Please design the bridge that holds a vehicle's cable socket still on the steering axis. It spans a fixed bearing ring with a 156.7 mm bore. Datum: steering axis, x along the bridge, z = 0 on the ring's pocket floor. The pocket is 192.4 × 28.4 mm with round ends and 3.3 mm deep; the vehicle frame closes it above, so nothing may stand higher. The ring has M3 threads at x = ±87, y = ±6. Inside it, from 100 mm diameter outward, the bearing's inner ring turns with its top at z = -0.7, and the bridge must not touch it. The socket comes from below: a 38 mm collar passes through, and a 56 mm flange bears on the underside, with four M3 threads on a 50 mm circle at 45° to x. Someone pushes the plug in by hand, about 100 N. Indoor air with some damp. 1,200 a year.

A flat strip does this job, so it is cut by laser from 3 mm DC01, with holes drilled and countersunk in a jig, and then zinc plated against damp.

The ends are 28 mm wide and 192 mm long overall, 0.2 mm clear of the pocket all round. In the middle the strip widens to a 62 mm disc, which covers the socket's 56 mm flange, with 8 mm fillets where disc and strip meet. The 38.4 mm hole leaves 23.6 mm of steel across the centre. Taken as freely supported over the bore, 100 N bends that section with 100 × 157 / 4 / (23.6 × 3² / 6) = 111 MPa, and the screwed ends and the socket's flange help. The turning ring begins 28.5 mm in from the support. Even a strip only 23.6 mm wide throughout, with 23.6 × 3³ / 12 = 53.1 mm⁴, sags there by 100 × 28.5 × (3 × 157² - 4 × 28.5²) / (48 × 210,000 × 53.1) = 0.38 mm, so the bridge stays 0.3 mm clear of that ring.

All eight M3 screws are countersunk, so their heads stay under the top face, which itself lies 0.3 mm below the frame.

The model, in CadQuery:

```python
"""Connector panel."""

from math import cos, radians, sin
import cadquery as cq

METRIC = {3: (0.5, 3.4, 5.5, 3), 4: (0.7, 4.5, 7, 4), 5: (0.8, 5.5, 8.5, 5), 6: (1, 6.6, 10, 6), 8: (1.25, 9, 13, 8), 12: (1.75, 13.5, 18, 12)}
COUNTERSINK = {3: 6.9, 5: 11.4}
PANEL_L = 192
PANEL_W = 28
PANEL_D = 62
PANEL_R = 8
PANEL_T = 3
PANEL_PLAY = 0.4
PANEL_SPAN = 174
PANEL_PAIR = 12
SOCKET_COLLAR = 38
SOCKET_PCD = 50


def polar(r, angle, about=(0, 0)):
    return about[0] + r * cos(radians(angle)), about[1] + r * sin(radians(angle))


def around(d, count, first=0):
    return [polar(d / 2, first + k * 360 / count) for k in range(count)]


PANEL_HOLES = [(a * PANEL_SPAN / 2, b * PANEL_PAIR / 2) for a in (1, -1) for b in (1, -1)]
SOCKET_HOLES = around(SOCKET_PCD, 4, 45)

panel = (
    cq.Workplane("XY")
    .slot2D(PANEL_L, PANEL_W)
    .extrude(PANEL_T)
    .union(cq.Workplane("XY").circle(PANEL_D / 2).extrude(PANEL_T))
)
# the four inner corners where the disc meets the slot
panel = (
    panel.edges("|Z")
    .edges(cq.selectors.BoxSelector((-PANEL_D / 2, -PANEL_W, -1), (PANEL_D / 2, PANEL_W, PANEL_T + 1)))
    .fillet(PANEL_R)
)
panel = (
    panel.faces(">Z")
    .workplane(origin=(0, 0, PANEL_T))
    .hole(SOCKET_COLLAR + PANEL_PLAY)
    .faces(">Z")
    .workplane(origin=(0, 0, PANEL_T))
    .pushPoints(PANEL_HOLES + SOCKET_HOLES)
    .cskHole(METRIC[3][1], COUNTERSINK[3], 90)
)

result = panel
```
